This is the bottom half of the greased gear housing on a ride-on mower's rear axle; the halves meet level with the shafts. Measure from the axle's axis at mid-vehicle, x forward and y left. The axle runs in 26 mm bushes ending at y ±222, with inner ones whose 32 mm flanges lie at y −39 and 88. A cross shaft at x 100 has 22 mm bushes, and a 12 mm shift rod lies at x 170, held by a 6 mm ball and spring from below at y 26. The gears measure 176 mm (x 0, y 52 to 66) and 106 mm (x 100, y ±28). M8 bolts to the frame pass at x ±27, y ±200; M6 screws join the halves; the one at x 201, y 0 also holds a frame bracket under the flange, which keeps the housing from turning about the axle. The brake caliper on the top half has two M6 screws at x 150 and 172, y −47, whose tips reach 2 mm into this half. Each wheel pushes up with 920 N at y ±358. Wet outside; 100,000 a year.

With the axle, cross shaft and shift rod in the joint plane, all chambers open upward, so a drafted die casting in A380 aluminium needs no side cores. The 4 mm walls follow the gears: the chamber for the 176 mm gear has a 92 mm radius, about 4 mm clear of the teeth. Grooves beside the axle's bores hold the inner bushes' flanges.

The wheels stand 158 mm outside the frame bolts, so they bend the housing with 920 × 158 = 145 N·m and put its underside in tension. A cross fin up to 95 mm deep carries this past the chambers. It thins from about 7.6 mm at the joint toward its foot, for draft.

The joint flange is 6 mm thick, with 6.6 mm holes for the M6 screws. Bosses 22 mm deep take the frame bolts. The detent's hole is cored, then drilled to 6.5 mm and 28 mm deep in a boss closed at the bottom, which keeps the grease in.

The part in CadQuery (millimetres):

```python
"""Lower case."""

import cadquery as cq

SIDES = (-1, 1)
CLEAR = 9
SMALL_CLEAR = 6.6
MOUNT_SCREWS = [(x, s * 200) for s in SIDES for x in (-27, 27)]
MOUNT_BOSS = 22
MODULE = 2.5
SPUR_TEETH = (11, 69)
LAY_X = MODULE * sum(SPUR_TEETH) / 2
CASE_WALL = 4
CASE_FLANGE = 6
CASE_Y = 222
FORK_X = 170
DETENT_Y = 26
BUSH_GROOVES = (-39, 88)
CASE_SCREWS, CALIPER_SCREWS = [(-62, -15), (-108, 62), (-30, 105), (45, 100), (142, 68), (45, -48), (201, 0)], [(150, -47), (172, -47)]


def holes(diameter, points):
    """Cutters for round holes right through the case."""
    return cq.Workplane("XY").pushPoints(points).circle(diameter / 2).extrude(150, both=True)


def bosses(bottom, top, height, points):
    """Drafted round bosses standing on the joint face."""
    cone = cq.Solid.makeCone(bottom, top, height)
    return cq.Workplane("XY").pushPoints(points).eachpoint(lambda loc: cone.moved(loc))


def case_form(wall):
    """The chambers round the gears and shafts above the joint face, grown by a wall."""
    def bore(x, radius, start, end):
        plane = cq.Plane(origin=(x, end, 0), xDir=(0, 0, -1), normal=(0, -1, 0))
        return cq.Workplane(plane).circle(radius + wall).extrude(end - start)

    def drum(x, radius, start, end, draft=0.035):
        r, a, b = radius + wall, start - wall, end + wall
        wedge = (
            cq.Workplane("YZ", origin=(x - r - 1, 0, 0))
            .polyline([(a, r + 1), (a - 2 * r * draft, -r - 1), (b + 2 * r * draft, -r - 1), (b, r + 1)])
            .close()
            .extrude(2 * (r + 1))
        )
        return bore(x, radius, a - 20, b + 20).intersect(wedge).edges("%ELLIPSE").fillet(2 + wall / 2)

    ends = 2 * (not wall)
    chambers = [drum(0, 92, 48, 75), drum(0, 47, -30, 79), drum(LAY_X, 58, -28.5, 28.5), drum(LAY_X, 22, 51, 80, 0.05), drum(FORK_X - 8, 24, -10, 10, 0.05)]
    chambers += [drum(0, 18.5, y - 2.5, y + 2.5) for y in BUSH_GROOVES]
    chambers += [bore(0, 13.03, -CASE_Y - ends, CASE_Y + ends), bore(LAY_X, 11.03, -50 - ends, 52), bore(FORK_X, 6.1, -37 + 2 * ends, 72 + ends)]

    above = cq.Workplane("XY").box(800, 800, 200, centered=(True, True, False))
    halves = [chamber.intersect(above) for chamber in chambers]
    form = halves[0]
    for half in halves[1:]:
        form = form.union(half)
    return form


CASE_PLAN = [(-40, -CASE_Y), (40, -CASE_Y), (40, -75), (62, -50), (130, -50), (140, -56), (184, -56), (211, 0), (184, 46), (158, 80), (120, 95), (58, 112),
             (40, CASE_Y), (-40, CASE_Y), (-42, 115), (-120, 88), (-120, 38), (-72, -28), (-40, -50)]
CASE_FIN = [(-170, 0), (170, 0), (170, 16), (78, 95), (46, 95), (-33, 50), (-170, 16)]  # y and z; it carries the wheels' bending over the gear chambers


def case_casting():
    """The lower half of the housing as cast, but without its cored holes, standing on its joint face."""
    plan = cq.Sketch().polygon(CASE_PLAN + CASE_PLAN[:1]).vertices().fillet(4)
    flange = cq.Workplane("XY").placeSketch(plan).extrude(CASE_FLANGE, taper=0.6)
    fin_section = (
        cq.Workplane("XZ", origin=(0, 200, 0))
        .polyline([(-3.8, 0), (3.8, 0), (2, 100), (-2, 100)])
        .close()
        .extrude(400)
    )
    fin = cq.Workplane("YZ", origin=(-5, 0, 0)).polyline(CASE_FIN).close().extrude(10).intersect(fin_section)
    return (
        case_form(CASE_WALL)
        .union(flange)
        .union(fin)
        .union(bosses(9.2, 8.5, MOUNT_BOSS, MOUNT_SCREWS))
        .union(bosses(6.8, 6, 32, [(FORK_X, DETENT_Y)]))
        .cut(case_form(0))
    )


detent = cq.Workplane("XY").center(FORK_X, DETENT_Y).circle(6.5 / 2).extrude(28)

case = (
    case_casting()
    .cut(holes(CLEAR, MOUNT_SCREWS))
    .cut(holes(SMALL_CLEAR, CASE_SCREWS + CALIPER_SCREWS))
    .cut(detent)
    .mirror("XY")
)

result = case
```
